This lid closes a serving robot's lower body, over the electronics and under an open slot through which a lidar looks out. Drinks will run onto it. Origin: robot centre at floor level, x left, y rearward.

- Surrounding shell: rim at radius 241, height 226, with a camera recess in front that reaches x ±69 and back to y −208.3 at its top. Over the first 5 mm below that, the recess draws in by 6 mm at the back and 4.6 at each side. A ledge inside the rim has its top at 219.8.
- Foam tape, 3 mm thick and 5 high, seals the edge and wants squeezing by a third.
- It screws to a plate with its top at 216.8: M3 at (±149, −72), (±175, −72), (±149, 72).
- Through it pass the lidar at (0, −120), 90 across its ears, and four 19 mm posts at (±108, ±85).
- A harness rises at (137, 140) into a 32 mm hole in the plate above, underside at 266.8. It must stay hidden and dry.
- Elsewhere nothing may stand above 236, where the lidar's rotor begins.

One per robot, 2,000 a year.

Water has to leave by itself, so the surface is crowned: it falls 1 degree from the middle to the shell's rim and spills run over the edge. Every opening has a kerb up to 231.5, at least 2.5 mm above the surface round it and below the lidar's rotor. The screw wells end at the same height.

The outline stays 2 mm inside the shell's rim, which squeezes the 3 mm tape by a third, and follows the camera recess. Its edge is 6 mm deep and gives the tape a full seat; it ends 0.2 mm above the shell's ledge.

Round the camera recess the seal depends on a lip on the shell. The recess's wall leans away from the lid, so that by itself it meets only about the upper 1 mm of the tape, and at its two sharp corners it leaves a gap of 0.7 mm, which crushes the tape by three quarters. The shell's designer is therefore asked, before the moulds are cut, for an upright lip behind the recess, from its top 5 mm down, with its face at x ±69 and y −208.3, and the corners of lip and wall rounded to 3 mm. The lip should be 1.8 mm thick, since a solid wedge would leave sink marks in the recess. The lid is drawn to suit: its notch runs 2 mm from the lip, with 5 mm corners about the same centres, so that the lip squeezes the tape by a third here too. The shell as drawn still lacks this lip and its rounded corners, and until it has them the seal falls short here.

The harness runs in a moulded chimney that ends 4 mm under the upper plate. Seen from the lidar it stands behind the left rear post, so it adds less than 3 degrees to what the post hides.

It is injection moulded in ABS with a 3 mm wall, from an edge gate. The openings widen downward by 1 degree and the screw wells upward by 2, so the mould needs no slides.

CAD program (CadQuery, mm):

```python
"""Top cover. Spills run off its crown and over the shell's rim; every opening in it has a kerb"""

import math
import cadquery as cq

WALL = 3
SHELL_Z1 = 226
RIM_R = 241
RECESS_Y = -213
RECESS_HALF_TOP = 65
CROWN = 1
KERB_Z = 231.5
SEAL_GAP = 2
BASE_Z = 102  # the height of a 75 mm caster
BASE_T = 4.76
PLATE_T = 3.04
POST_D = 19.05
POST_L = 107
SPACER_L = 50
POSTS = [(x, y) for y in (-85, 85) for x in (108, -108)]
DUCT, DUCT_D = (137, 140), 32  # in the lidar's shadow behind a post, so that it sees straight astern
COVER_SCREWS = [(side * x, y) for x, y in ((149, -72), (175, -72), (149, 72)) for side in (-1, 1)]
LOOSE_M3 = 4  # with room for the scatter of moulded, bent and laser-cut pieces
LIDAR_Y = -120
LIDAR_HOLE_R = 40
BASE_TOP = BASE_Z + BASE_T
SUPPORT_Z = BASE_TOP + POST_L
SUPPORT_TOP = SUPPORT_Z + PLATE_T
DECK_PLATE_Z = SUPPORT_TOP + SPACER_L
UP = (0, 0, 1)
DOWN = (0, 0, -1)


def tan(degrees):
    return math.tan(math.radians(degrees))


def turned(corners):
    """A solid of revolution about z, from corners (r, z)."""
    return cq.Workplane("XZ").polyline(corners).close().revolve(360, (0, 0, 0), (0, 1, 0))


def pin(point, way, d, length, draft):
    """A cone from a point along a way, that widens by the draft."""
    cone = cq.Solid.makeCone(d / 2, d / 2 + length * tan(draft), length, cq.Vector(*point), cq.Vector(*way))
    return cq.Workplane(obj=cone)


def cover_plan(inset):
    """The top cover's outline, which is notched round the camera recess."""
    x, y = RECESS_HALF_TOP + 4 + SEAL_GAP + inset, RECESS_Y + 4.7 + SEAL_GAP + inset
    notch = (
        cq.Workplane("XY", origin=(0, -260, SUPPORT_TOP))
        .box(2 * x, y + 260, 20, centered=(True, False, False))
        .edges("|Z and >Y")
        .fillet(5 + inset)
    )
    return (
        cq.Workplane("XY", origin=(0, 0, SUPPORT_TOP))
        .circle(RIM_R - SEAL_GAP - inset)
        .extrude(20)
        .cut(notch)
    )


def under_crown(depth):
    """All that lies so far under the top cover's surface, which falls from the middle to the shell's rim."""
    return turned([(0, 0), (400, 0), *((r, SHELL_Z1 + (RIM_R - r) * tan(CROWN) - depth) for r in (400, 0))])


COVER_OPENINGS = [(0, LIDAR_Y, 2 * LIDAR_HOLE_R + 14), *((x, y, POST_D + 2) for x, y in POSTS)]

cover = cover_plan(0).intersect(under_crown(0))
# A chimney hides the harness where it crosses the lidar slot
cover = cover.union(pin((*DUCT, DECK_PLATE_Z - 4), DOWN, DUCT_D + 5, 40, 1))
for x, y, d in COVER_OPENINGS:
    cover = cover.union(pin((x, y, KERB_Z), DOWN, d + 4, 8, 1))

room = cover_plan(2).intersect(under_crown(WALL))
cover = cover.cut(room).cut(under_crown(2 * WALL))

boss = turned([(0, SUPPORT_TOP), (6.5, SUPPORT_TOP), (6.8, SHELL_Z1 - 1), (6.6, KERB_Z), (0, KERB_Z)])
for x, y in COVER_SCREWS:
    cover = cover.union(boss.translate((x, y, 0)))

# The openings for lidar, posts and harness, which widen downward
for x, y, d in COVER_OPENINGS:
    cover = cover.cut(pin((x, y, KERB_Z), DOWN, d, 11, 1))
cover = cover.cut(pin((*DUCT, DECK_PLATE_Z - 4), DOWN, DUCT_D, 42, 1))

for x, y in COVER_SCREWS:
    cover = cover.cut(pin((x, y, SUPPORT_TOP + WALL), UP, 9, 15, 2))
screw_holes = (
    cq.Workplane("XY", origin=(0, 0, SUPPORT_Z))
    .pushPoints(COVER_SCREWS)
    .circle(LOOSE_M3 / 2)
    .extrude(SHELL_Z1 - SUPPORT_Z)
)
cover = cover.cut(screw_holes)

result = cover
```
